This part takes the turn of a handwheel through a plain bearing to a gear that moves a grinder's table. From the gear's front face, the gear reaches 22 mm back, with a 12 mm bore and a 20 mm hub over its last 10 mm. The bearing has a 15 mm bore and lies between 0.2 and 33.8 mm forward. The handwheel's hub starts at 34 mm and is 32 mm long, with a 12 mm bore and a keyway for a 4 x 4 x 20 mm key. The operator pushes with up to 30 N on a grip 52 mm off the axis, its middle 73 mm in front of the hub's rear face. Both wheel and gear must come off for service. Yearly need: 300.

The torque is 30 N x 52 mm = 1.56 N m, and the hand bends the shaft by 30 x 73 = 2.2 N m where the handwheel's hub begins. In a 12 mm section that is 13 MPa, and about 15 MPa where the keyway begins, so C45 bar needs no hardening.

The middle is a 14.95 mm journal, 34 mm long. Its shoulders locate gear and handwheel and leave the bearing 0.4 mm of end play. Both ends step down to 11.97 mm. A 4 mm cross hole, 17 mm behind the gear's front face, takes a pin through the gear's hub. The pin sees about 10 MPa in shear.

The wheel's seat stops 1 mm short of the hub's end, so the nut clamps the hub and not the shaft. Beyond it come a 7.8 mm relief and an M10 thread.

The shaft is turned from both ends, with journal and gear seat in one holding. The keyway is milled and the pin hole drilled in a jig.

CAD program (FreeCAD, mm):

```python
"""Traverse shaft."""

import FreeCAD as App
import Part
from FreeCAD import Vector

ORIGIN = Vector(0, 0, 0)
UP = Vector(0, 0, 1)
LEFT = Vector(-1, 0, 0)
SLIP = 0.03
RUN = 0.05
SADDLE_Y = (-133, 192)
APRON_T = 12
APRON_FRONT = SADDLE_Y[0] - APRON_T
GEAR_FACE = 12
GEAR_HUB = 10
GEAR_HUB_D = 20
GEAR_BORE = 12
GEAR_PIN_D = 4
GEAR_Y = -131
BUSH_L = 32
BUSH_BORE = 12
WHEEL_KEY = 4
WHEEL_KEY_FLOOR = 3.5
GRIP_TURN = {"cross": 132, "traverse": 128, "lift": -49}
JOURNAL_D = 15
SLEEVE_OUT = 20


def lathe(points, edge):
    """Revolves an anticlockwise (r, z) outline; edge chamfers its square outer corners."""
    corners = [Vector(r, 0, z) for r, z in points]
    profile = []
    for before, here, after in zip([corners[-1], *corners[:-1]], corners, [*corners[1:], corners[0]]):
        a, b = here - before, after - here
        shortest = min(a.Length, b.Length)
        a.normalize()
        b.normalize()
        square = a.cross(b).y < -0.99
        if square and here.x > 0 and shortest > 2 * edge:
            profile += [here - a * edge, here + b * edge]
        else:
            profile.append(here)
    face = Part.Face(Part.makePolygon([*profile, profile[0]]))
    return face.revolve(ORIGIN, UP, 360)


def steps(start, *lands):
    """The outline of a stepped shaft from z = start; each land is (diameter, z of its end)."""
    points, z = [(0, start)], start
    for d, end in lands:
        points += [(d / 2, z), (d / 2, end)]
        z = end
    return [*points, (0, z)]


def slot(length, width, depth, at):
    """A round-ended slot along z, deep along x."""
    r = width / 2
    h = length / 2 - r
    a, b = at + Vector(0, -r, -h), at + Vector(0, -r, h)
    c, d = at + Vector(0, r, h), at + Vector(0, r, -h)
    wire = Part.Wire([
        Part.LineSegment(a, b).toShape(),
        Part.Arc(b, at + Vector(0, 0, h + r), c).toShape(),
        Part.LineSegment(c, d).toShape(),
        Part.Arc(d, at + Vector(0, 0, -h - r), a).toShape(),
    ])
    return Part.Face(wire).extrude(Vector(depth, 0, 0))


def wheel_end(shoulder):
    """The lands that carry a handwheel: a keyed 12 seat, a relief and M10."""
    return (BUSH_BORE - SLIP, shoulder + BUSH_L - 1), (7.8, shoulder + BUSH_L + 2), (10, shoulder + BUSH_L + 12)


def wheel_keyway(shoulder):
    return slot(20, WHEEL_KEY, 3, Vector(WHEEL_KEY_FLOOR, 0, shoulder + BUSH_L / 2))  # DIN 6885, 4 x 4


HAND_JOURNAL = GEAR_Y - APRON_FRONT + SLEEVE_OUT
GEAR_PIN_Z = GEAR_FACE + GEAR_HUB / 2

shaft = lathe(steps(-GEAR_FACE - GEAR_HUB, (GEAR_BORE - SLIP, 0), (JOURNAL_D - RUN, HAND_JOURNAL), *wheel_end(HAND_JOURNAL)), 0.5)
shaft = shaft.cut(wheel_keyway(HAND_JOURNAL))
pin_hole = Part.makeCylinder(GEAR_PIN_D / 2, GEAR_HUB_D, Vector(GEAR_HUB_D / 2, 0, -GEAR_PIN_Z), LEFT)
pin_hole.rotate(ORIGIN, UP, 90 - GRIP_TURN["traverse"])
shaft = shaft.cut(pin_hole)

result = shaft
Part.show(result)
```
